Fork between a robot's forearm and its tilting hand; 300 a year, coolant mist. Datum: tilt axis (y) crossing the arm axis (x, toward the elbow), in mm.

- Forearm: face x=245, socket 80×6 deep, six M6 on 106, 6 mm dowel at z=−53.
- Hand: 76 wide, rear radius 46, nose 74 square to x=−92; tilts ±120°.
- Tilt reducer at x=0: seat y=−54, flange 93, body 72, twelve M3 on 84.
- Shaft cartridges, 40 diameter, flange 58 seated at |y|=52, four M4 on 49: x=140 on −y; x=82 and x=0 on +y.
- Mitre gears meet at x=140 (38 across) and x=82 (32).
- Bearings on x: 42×12 from x=171, 22×6 from x=113. Seal retainer: 66 diameter at x=183, four M4 on 54.
- Idler stud: 10 mm, x=41, +y. Belt-roller screw: M4, x=113.5, z=27, −y.
- Sealed covers at y=±60, over spur gears in grease on +y and a dry belt on −y.
- Sealing cap: 35×7, in the slot's floor, on the x axis.
- Zero pin: 4 mm, through the −y cheek at x=−51.5, z=0, into the hand.

Grease must reach and leave the gears. Load: 470 N at x=−112, any direction.

The fork is mostly hollow: a neck with bearings, two cheeks and a slot. I cast it in sand in A356-T6, with cores for the neck and for two pockets that save weight. It is then machined from all six sides.

The slot is at least 79 mm wide, which leaves the hand 1.5 mm a side, and the cheeks are about 20 mm thick. The slot's floor stands at x=57, 11 mm behind the hand's rear. It flares back above and below, because the nose swings there at 120°.

Strength is no issue. If one cheek took a sideways blow alone, 470 N × 169 mm on its 100 × 20 mm section would give 12 MPa. The neck's wall is thick because it must hold the M6 threads outside the seal retainer.

The cartridge bores have a 30° lead-in for their O-rings. Both side faces are flat and carry M4 threads round the rim for the covers. Drilled ways with M10 plugs bring grease to the mitre gears from above and let it out below.

The part in CadQuery (millimetres):

```python
"""Wrist fork."""

import math
import cadquery as cq

FOREARM_LENGTH = 765
FOREARM_END = 520
CUFF_PCD = 106
CUFF_PILOT = 80
BELT_R, GEAR_R, WAIST_X, WAIST_HALF, ROOT_X, ROOT_HALF, FORK_HALF, SLOT_HALF = 57, 62, 64, 49, 182, 57, 60, 39.5
CROTCH = [(-80, -70), (87, -70), (57.6, -18), (57, 0), (57.6, 18), (87, 70), (-80, 70)]
FORK_END = FOREARM_LENGTH - FOREARM_END
COVER_RIM = 11
CROSS_5_X, CROSS_6_X, BEVEL_BACK = 140, 82, 31  # cross shafts and the bevels' mounting distance
CARTRIDGE_D = 40
CARTRIDGE_FLANGE_D = 58
CARTRIDGE_PCD = 49
CARTRIDGE_IN = 26
CARTRIDGE_SEAT = 52
ZERO_5_D = 4
BELT_PITCH = 5
PULLEY_Z = 24
ROLLER_X = 110
ROLLER_THROW = 3.5
REDUCER_5_FLANGE, REDUCER_5_BODY, REDUCER_5_PCD, REDUCER_5_COUNT = 93, 72, 84, 12
PITCH = {3: 0.5, 4: 0.7, 5: 0.8, 6: 1, 8: 1.25, 10: 1.5, 12: 1.75}
BEARINGS = {"6702": (15, 21, 4)}
RING_LEAD, RING_LEAD_ANGLE = 1, 30  # at the mouth of a bore that an O-ring enters
LEAD_IN = 0.5
WIDE_SLIP = 0.1
TIGHT = 0.01
BOND = 0.03  # play of a seat that takes retaining compound
REAMING = {4: 0.2, 6: 0.2, 8: 0.2, 10: 0.2, 22: 0.5}  # what the drill leaves in a reamed hole
WAYS = {"+X": (1, 0, 0), "-X": (-1, 0, 0), "+Y": (0, 1, 0), "-Y": (0, -1, 0), "+Z": (0, 0, 1), "-Z": (0, 0, -1)}


def facing(way, x=0, y=0, z=0):
    """The plane through a point that looks along an axis."""
    return cq.Plane((x, y, z), WAYS["+Y" if way[1] == "X" else "+X"], WAYS[way])


def shifted(plane, x=0, y=0, z=0):
    """The plane, moved along its own axes."""
    return cq.Plane(plane.toWorldCoords((x, y, z)), plane.xDir, plane.zDir)


def polar(r, angle):
    return r * math.cos(math.radians(angle)), r * math.sin(math.radians(angle))


def ring(d, count, start=None):
    return [polar(d / 2, (180 / count if start is None else start) + 360 * k / count) for k in range(count)]


def corners(points):
    """Each corner (x, y, radius) of an outline as the start, middle and end of its arc; a sharp one as one point."""
    out = []
    for before, here, after in zip(points[-1:] + points[:-1], points, points[1:] + points[:1]):
        p, r = cq.Vector(*here[:2]), here[2] if len(here) > 2 else 0
        u, v = (cq.Vector(*before[:2]) - p).normalized(), (cq.Vector(*after[:2]) - p).normalized()
        half = math.acos(max(-1, min(1, u.dot(v)))) / 2
        out.append((p + u * (r / math.tan(half)), p + (u + v).normalized() * (r / math.sin(half) - r), p + v * (r / math.tan(half))) if r else (p,))
    return out


def sketch(points, plane="XY"):
    arcs = corners(list(points))
    outline = cq.Workplane(plane).moveTo(arcs[0][0].x, arcs[0][0].y)
    for arc, following in zip(arcs, arcs[1:] + arcs[:1]):
        if len(arc) == 3:
            outline = outline.threePointArc(arc[1], arc[2])
        if (following[0] - arc[-1]).Length > 1e-6:
            outline = outline.lineTo(following[0].x, following[0].y)
    return outline.close()


def lathe(profile, plane):
    """A profile (radius, z, fillet) revolved about the plane's normal."""
    return sketch(profile, cq.Plane(plane.origin, plane.xDir, -plane.yDir)).revolve(360, (0, 0), (0, 1))


def drill(body, *patterns):
    """Holes (plane, spots, d, depth, kind); kind: drill, ream, tap, ream through, tap through."""
    for plane, spots, d, depth, kind in patterns:
        holes = cq.Workplane(plane).pushPoints(spots)
        body = body.cut(holes.circle(d / 2).extrude(-depth))
        if kind == "tap":
            core = round(d - PITCH[d] + 0.01, 1)
            body = body.cut(cq.Workplane(plane).pushPoints(spots).circle(core / 2).extrude(-depth - 3 * PITCH[d]))
        if kind == "ream":
            core = d - REAMING[d]
            body = body.cut(cq.Workplane(plane).pushPoints(spots).circle(core / 2).extrude(-depth - 1))
    return body


def bore(body, *bores):
    """Bores (plane, steps, sealed); steps: (diameter, depth below the plane), widest first; sealed: the diameter that an O-ring enters."""
    for plane, steps, sealed in bores:
        profile, top = [(0, 0)], 0
        for d, depth in steps:
            wide, long = (RING_LEAD, RING_LEAD / math.tan(math.radians(RING_LEAD_ANGLE))) if d == sealed else (LEAD_IN, LEAD_IN)
            mouth = [(d / 2 + wide, -top), (d / 2, -top - long)] if d == sealed or not top else [(d / 2, -top)]
            profile, top = profile + mouth + [(d / 2, -depth)], depth
        body = body.cut(lathe(profile + [(0, -top)], plane))
    return body


def grease_port(plane, way):
    """The way that is drilled into a gear room, and the thread of its plug."""
    return [(plane, [(0, 0)], 6, way, "drill"), (plane, [(0, 0)], 10, 12, "tap")]


BELT_SIDE, GEAR_SIDE, FORK_BACK = facing("-Y", y=-FORK_HALF), facing("+Y", y=FORK_HALF), facing("+X", FORK_END)
ROOT_SPOTS = [(WAIST_X, 44), (WAIST_X, -44), (ROOT_X - 5.5, 49), (ROOT_X - 5.5, 0), (ROOT_X - 5.5, -49), (112, 49.5), (112, -49.5)]
BELT_SPOTS, GEAR_SPOTS = ([polar(r - COVER_RIM / 2, a) for a in range(90, 271, 36)] + ROOT_SPOTS for r in (BELT_R, GEAR_R))
ARC_SPOTS = [(74, 0), (88, 28), (88, -28)]
NECK_BEARING_X, NECK_FLOOR_X, CENTRAL_BEARING_X = CROSS_5_X + BEVEL_BACK, CROSS_5_X + BEVEL_BACK + 12, CROSS_6_X + BEVEL_BACK
CARTRIDGE_SINK = (CARTRIDGE_FLANGE_D + 1, FORK_HALF - CARTRIDGE_SEAT)
CROSS_5_PLANE, CROSS_6_PLANE = shifted(BELT_SIDE, CROSS_5_X), shifted(GEAR_SIDE, CROSS_6_X)
CASE_5_BORE = (BELT_SIDE, [(REDUCER_5_FLANGE + 1, 6), (REDUCER_5_BODY, 22)], None)
CROSS_5_BORE = (CROSS_5_PLANE, [CARTRIDGE_SINK, (CARTRIDGE_D, FORK_HALF - 11.5)], CARTRIDGE_D)
CROSS_6_BORE = (CROSS_6_PLANE, [CARTRIDGE_SINK, (CARTRIDGE_D, FORK_HALF - CARTRIDGE_IN + 1), (35, FORK_HALF - 7)], CARTRIDGE_D)
PIVOT_BORE = (GEAR_SIDE, [CARTRIDGE_SINK, (CARTRIDGE_D, 22)], CARTRIDGE_D)
NECK_BORE = (shifted(FORK_BACK, z=5), [(66, FORK_END + 5 - NECK_FLOOR_X), (42 - TIGHT, FORK_END + 5 - NECK_BEARING_X), (39.5, FORK_END - 4 - CROSS_5_X)], None)
CROTCH_BORE = (facing("-X", CROTCH[3][0]), [(35, CENTRAL_BEARING_X - 1 - CROTCH[3][0]), (22 + BOND, CENTRAL_BEARING_X + 6 - CROTCH[3][0])], None)
CENTRAL_WAY = (facing("-X", CENTRAL_BEARING_X), [(0, 0)], 18, 40, "drill")
CASE_5_SCREWS = (shifted(BELT_SIDE, z=-6), ring(REDUCER_5_PCD, REDUCER_5_COUNT), 3, 8.5, "tap")
CARTRIDGE_SCREWS = [
    (shifted(plane, z=-CARTRIDGE_SINK[1]), ring(CARTRIDGE_PCD, 4), 4, depth, kind)
    for plane, depth, kind in ((CROSS_5_PLANE, 10, "tap"), (CROSS_6_PLANE, 10, "tap"), (GEAR_SIDE, 13, "tap through"))
]
COVER_SCREWS = [(BELT_SIDE, BELT_SPOTS + ARC_SPOTS, 4, 9, "tap"), (GEAR_SIDE, GEAR_SPOTS, 4, 9, "tap")]
IDLER_PLANE = shifted(GEAR_SIDE, CROSS_6_X / 2)
IDLER_SEAT, IDLER_SCREW = (IDLER_PLANE, [(10, 4)], None), (IDLER_PLANE, [(0, 0)], 4, 13, "tap")
PULLEY_R = PULLEY_Z * BELT_PITCH / (2 * math.pi)
BELT_BACK, ROLLER_R = PULLEY_R + 1.1, BEARINGS["6702"][1] / 2
ROLLER_PLANE = shifted(BELT_SIDE, ROLLER_X, BELT_BACK - ROLLER_THROW + ROLLER_R)
ROLLER_SCREW = (ROLLER_PLANE, [(ROLLER_THROW, 0)], 4, 11, "tap")
CUFF_SCREWS, FORK_DOWEL = (FORK_BACK, ring(CUFF_PCD, 6, 0), 6, 18, "tap"), (FORK_BACK, [(0, -CUFF_PCD / 2)], 6, 10, "ream")
ZERO_5_AT = (COVER_RIM / 2 - BELT_R, 0)
FORK_ZERO = (BELT_SIDE, [ZERO_5_AT], ZERO_5_D, FORK_HALF - SLOT_HALF, "ream through")
FORK_PORTS = grease_port(facing("+Z", 155, 0, ROOT_HALF), 40)  # inlet of both bevel pairs
FORK_PORTS += grease_port(facing("-Z", 95, 0, -54), 40) + grease_port(facing("-Z", 150, 44, -ROOT_HALF), 20)  # their outlet, and that of the spur gears
RETAINER_SCREWS = (facing("+X", NECK_FLOOR_X), ring(54, 4), 4, 9, "tap")


def wrist_outline(r):
    lead = math.asin(r / math.hypot(WAIST_X, WAIST_HALF)) - math.atan2(WAIST_HALF, WAIST_X)
    side = [(-r, r, r), (r * math.tan(lead / 2), r, r), (WAIST_X, WAIST_HALF, 50), (128, ROOT_HALF, 200), (ROOT_X, ROOT_HALF, 4)]
    return [(x, -z, k) for x, z, k in side] + side[::-1]


def fork_casting():
    belt_cheek = sketch(wrist_outline(BELT_R), "XZ").extrude(FORK_HALF)
    gear_cheek = sketch(wrist_outline(GEAR_R), "XZ").extrude(-FORK_HALF)
    pilot_r = CUFF_PILOT / 2 - WIDE_SLIP / 2
    neck = lathe([(0, ROOT_X - 10), (54, ROOT_X - 10), (53, 197, 30), (57, 217, 8), (64, 225, 4), (64, FORK_END), (pilot_r, FORK_END),
                  (pilot_r, FORK_END + 5), (0, FORK_END + 5)], facing("+X"))
    # the neck's round root on the end face of the cheeks
    neck_root = cq.selectors.BoxSelector((ROOT_X - 1, -55, -55), (ROOT_X + 1, 55, 55), boundingbox=True)
    fork = belt_cheek.union(gear_cheek).union(neck).edges(neck_root).fillet(2.5)

    slot = [(SLOT_HALF + 1.4, -70), (SLOT_HALF, 0), (SLOT_HALF + 1.4, 70), (-SLOT_HALF - 1.4, 70), (-SLOT_HALF, 0), (-SLOT_HALF - 1.4, -70)]
    crotch = (
        cq.Workplane("XZ").polyline(CROTCH).close().extrude(45, both=True)
        .intersect(cq.Workplane("YZ").polyline(slot).close().extrude(90, both=True))
    )
    # to save weight
    gear_pocket = cq.Workplane(GEAR_SIDE).center(144, 0).rect(50, 80).extrude(-32).edges("|Y").fillet(10)
    belt_pocket = cq.Workplane(BELT_SIDE).center(96, 0).rect(30, 42).extrude(-38).edges("|Y").fillet(8)
    return fork.cut(crotch).cut(gear_pocket).cut(belt_pocket)


fork = fork_casting()
fork = bore(fork, CASE_5_BORE, CROSS_5_BORE, CROSS_6_BORE, PIVOT_BORE, NECK_BORE, CROTCH_BORE, IDLER_SEAT)
fork = drill(fork, CENTRAL_WAY, CASE_5_SCREWS, *CARTRIDGE_SCREWS, *COVER_SCREWS, IDLER_SCREW, ROLLER_SCREW, CUFF_SCREWS, FORK_DOWEL, FORK_ZERO, RETAINER_SCREWS, *FORK_PORTS)

result = fork
```
